- Fixed window in the rear of a machine guard. It must be clear, and stay whole if someone falls against it.
- Datum: x = 0 at the left post's centre; z = 0 at the lower row of screws.
- It lies on the outside of the stainless steel frame. The posts are 51 mm wide and centred at x = 0 and 1,025. The lower rail spans z = -32 to 32, the upper one z = 1,012 to 1,050.
- M6 threads wait in both rails at x = 77, 521 and 965, in rows at z = 0 and 1,031. The screws have 18 mm washers.
- The next window ends at x = -2. A door's edge begins at x = 1,053.
- A guard switch's target is held inside by two M4 screws, 24 apart, centred on x = 900, z = 950.
- Washed at 60 °C in a hall at 20 °C. Six a year.

Polycarbonate is clear and doesn't shatter, so the pane is routed from 6.35 mm sheet. It measures 1,038 × 1,061 mm, with 6 mm corner radii. That overlaps both posts and both rails, so a push from outside presses it onto the frame and not off its screws.

Growth decides the screw holes. A corner screw lies 680 mm from the pane's centre. When both are washed, the pane outgrows the steel frame there by 680 × (0.00007 - 0.000017) × 40 = 1.4 mm. Holes of 9 mm for M6 screws allow 1.5 mm each way, just enough, and the 18 mm washers still cover them.

Two 4.5 mm holes take the switch's target. With it, the guard circuit notices if the pane is taken off. The left edge leaves 4 mm to the neighbouring window and the right edge 13 mm to the door.

The model, in FreeCAD:

```python
"""Third rear pane, drawn flat with y upward, in the whole machine's coordinates: the left post's centre lies at x = 1255, the lower row of screws at y = 950."""

import math
import FreeCAD as App
import Part
from FreeCAD import Vector

TUBE_38 = 38.1
PANE = 6.35
CLEAR = {4: 4.5, 5: 5.5, 6: 6.6, 8: 9, 10: 11, 12: 13.5, 14: 15.5}
GUARD_TOP = 2000
TARGET_SCREWS = 24
HIGH_TARGET_Z = 1900
REAR_PANES = {"First rear pane": (226, 590, 472), "Second rear pane": (594, 1253, 710), "Third rear pane": (1257, 2295, 2155)}  # from, to, interlock
PANE_Z, PANE_SCREW_Z, PANE_SCREW_IN, PANE_HOLE = (935, 1996), (950, GUARD_TOP - TUBE_38 / 2), 75, 9


def span(ends):
    return ends[-1] - ends[0]


def holes(d, points):
    return [Part.makeCylinder(d / 2, PANE + 2, Vector(x, y, -1)) for x, y in points]


def pane_screw_x(x0, x1):
    count, inset = max(2, math.ceil((x1 - x0) / 500)), min(PANE_SCREW_IN, round((x1 - x0) / 4))
    return [x0 + inset + k * (x1 - x0 - 2 * inset) / (count - 1) for k in range(count)]


def target_screws(x, z):
    return [(x + k * TARGET_SCREWS / 2, z) for k in (-1, 1)]


def fixed_pane(x0, x1, interlock=None):
    pane = Part.makeBox(x1 - x0, span(PANE_Z), PANE, Vector(x0, PANE_Z[0], 0))
    pane = pane.makeFillet(6, [e for e in pane.Edges if e.BoundBox.ZLength > PANE / 2])
    cutters = holes(PANE_HOLE, [(x, z) for x in pane_screw_x(x0, x1) for z in PANE_SCREW_Z])
    if interlock:
        cutters += holes(CLEAR[4], target_screws(interlock, HIGH_TARGET_Z))
    return pane.cut(cutters)


result = fixed_pane(*REAR_PANES['Third rear pane'])
Part.show(result)
```
